An outdoor walking robot trails a 10 mm air hose and an 8 mm cable, and people tug on both. This piece must hold the two lines side by side against the flat underside of a frame bar, so that no pull reaches the connectors beyond. The bar is 16 mm wide and has two M5 threads, 21 mm to either side of the piece's centre, that take screws from below. One piece is needed a year.

Pull has to be stopped by friction, without crushing the hose. I mill a block of acetal, 56 × 16 × 14 mm, as wide as the bar. It does not rust, and its edges are kinder to the lines than metal ones.

Two round-bottomed grooves lie 8 mm to either side of the centre. Each is as wide as its line but 0.5 mm less deep: 9.5 mm for the hose and 7.5 mm for the cable. When the block is screwed flat to the bar, each line is squeezed by that half millimetre, however hard the screws are turned. How much pull this holds is to be tested.

Under the hose 4.5 mm of material remains, and at least 5 mm stands between a groove and a screw hole. The 5.5 mm holes pass M5 screws. The lower corners are rounded to only 2 mm. With 4 mm the flat would end 24 mm from the centre, while the 8.5 mm head of an M5 cap screw reaches 25.25 mm and so would overhang it by 1.25 mm. With 2 mm the flat ends at 26 mm, and the heads sit wholly on it.

CAD program (CadQuery, mm):

```python
"""Tether saddle. Pinches hose and cable against the rear sill bar; its top face is z = 0."""

import cadquery as cq

CLEAR = {3: 3.4, 4: 4.5, 5: 5.5, 6: 6.6, 8: 8.2}
EDGE = 0.5  # each groove is so much less deep than its line is thick, which squeezes the line
BAR_W = 16
SADDLE_L = 56
SADDLE_H = 14
SADDLE_SCREW_Y = 21
HOSE_D, TETHER_D, SADDLE_GROOVE_Y = 10, 8, 8
BLOCK_R = 2  # the flat ends 26 from the centre, and the screws' heads reach 25.25
SADDLE_GROOVES = [(-SADDLE_GROOVE_Y, HOSE_D), (SADDLE_GROOVE_Y, TETHER_D)]

saddle = (
    cq.Workplane("XY")
    .workplane(offset=-SADDLE_H)
    .box(BAR_W, SADDLE_L, SADDLE_H, centered=(True, True, False))
    .edges("|X and <Z")
    .fillet(BLOCK_R)
    .faces(">Z")
    .workplane(origin=(0, 0, 0))
    .pushPoints([(0, -SADDLE_SCREW_Y), (0, SADDLE_SCREW_Y)])
    .hole(CLEAR[5])
)
for y, d in SADDLE_GROOVES:
    groove = cq.Workplane("YZ").center(y, EDGE).slot2D(2 * d, d, 90).extrude(BAR_W / 2, both=True)
    saddle = saddle.cut(groove)

result = saddle
```
